- Duty: carries hot gas from compressor to condenser inside a drink dispenser, at up to about 20 bar.
- Datum: counter, z = 0; x from the centre, y from the cabinet's front.
- Start: compressor stub, mouth at (0, 180, 220). End: condenser inlet, mouth at (−117, 307, 250). Both are upright sockets, 8 mm deep, 6.1 mm bore.
- The compressor moves up to 1 mm on rubber mounts; the condenser is fixed.
- Free space behind the compressor: y 200 to 234, where a fan begins.
- An insulated cold line, 18 mm across, runs front to back at x −102, z 200. Do not touch it.
- Left panel: x −129.
- Yearly need: 4,000.

One end shakes and the other does not, so the tube needs length between them. The only free space is the slot between compressor and fan. A vertical loop at y 216 uses it: 128 mm down, 45 mm across and 99 mm up. It keeps 13 mm from the compressor and 15 mm from the fan.

Soft copper tube, 6 mm with a 0.8 mm wall, suits bending and brazing. At 20 bar the hoop stress is 2 × 4.4 / 1.6 = 5.5 MPa, so movement matters more than pressure. The estimate is 23 MPa for each millimetre the compressor moves, against a yield of about 70; this is to be tested.

From the loop the tube crosses to the left at z 219, which leaves 7 mm above the cold line's insulation. It then runs back, rises to z 272 and turns down into the condenser. All nine bends have the same 12 mm centre-line radius.

CAD program (OpenSCAD, mm):

```openscad
// Discharge line. Its origin is the tube's end in the compressor's stub, at (0, 180, 212) from the brief's datum; the axes are parallel.

$fn = 96;

TUBE = 6;
TUBE_WALL = 0.8;
TUBE_R = 12;
DISCHARGE = [0, 180, 220];  // the compressor's stub
LINES_Z = 248;
LOOP_X = -45;
LOOP_Y = 216;
LOOP_Z = [120, 219];
LIQUID_X = -117;
CONDENSER_IN = [LIQUID_X, 307, 250];
SOCKET = 8;
DISCHARGE_PATH = [
    DISCHARGE - [0, 0, SOCKET],
    [DISCHARGE.x, DISCHARGE.y, LINES_Z],
    for (z = [LINES_Z, LOOP_Z[0]]) [DISCHARGE.x, LOOP_Y, z],
    for (z = LOOP_Z) [LOOP_X, LOOP_Y, z],
    for (y = [LOOP_Y, CONDENSER_IN.y - 38]) [LIQUID_X, y, LOOP_Z[1]],
    for (step = [[0, -38, 22], [0, 0, 22], [0, 0, -SOCKET]]) CONDENSER_IN + step
];

function unit(v) = v / norm(v);

// Side vector of each leg, carried round the bends without twist
function sides(dirs, u, i = 0) =
    i == len(dirs) - 1
        ? [u]
        : concat([u], sides(dirs, u - (u * dirs[i + 1]) * (dirs[i] + dirs[i + 1]), i + 1));

// Stations [centre, u, v] along a path that starts along z and has right-angled bends
function route(points, radius = TUBE_R) =
    let (
        last = len(points) - 1,
        dirs = [for (i = [0 : last - 1]) unit(points[i + 1] - points[i])],
        us = sides(dirs, [1, 0, 0])
    )
    [
        [points[0], us[0], cross(dirs[0], us[0])],
        for (i = [1 : last - 1], t = [0 : 360 / $fn : 90])
            let (
                a = dirs[i - 1],
                b = dirs[i],
                k = us[i - 1] * b,
                u = us[i - 1] - k * b + k * (b * cos(t) - a * sin(t))
            )
            [
                points[i] + radius * (b - a + a * sin(t) - b * cos(t)),
                u,
                cross(a * cos(t) + b * sin(t), u)
            ],
        [points[last], us[last - 1], cross(dirs[last - 1], us[last - 1])]
    ];

function ring(station, r) = [
    for (k = [0 : $fn - 1])
        let (angle = k * 360 / $fn)
        station[0] + r * (cos(angle) * station[1] + sin(angle) * station[2])
];

// The skin runs out along the outside and back through the bore
module pipe(path, d, wall) {
    n = len(path);
    rings = 2 * n;
    polyhedron(
        points = [
            for (i = [0 : n - 1]) each ring(path[i], d / 2),
            for (i = [n - 1 : -1 : 0]) each ring(path[i], d / 2 - wall)
        ],
        faces = [
            for (i = [0 : rings - 1], k = [0 : $fn - 1])
                let (j = (i + 1) % rings, m = (k + 1) % $fn)
                [i * $fn + k, j * $fn + k, j * $fn + m, i * $fn + m]
        ],
        convexity = 10
    );
}

points = DISCHARGE_PATH;

pipe(route([for (p = points) p - points[0]]), TUBE, TUBE_WALL);
```
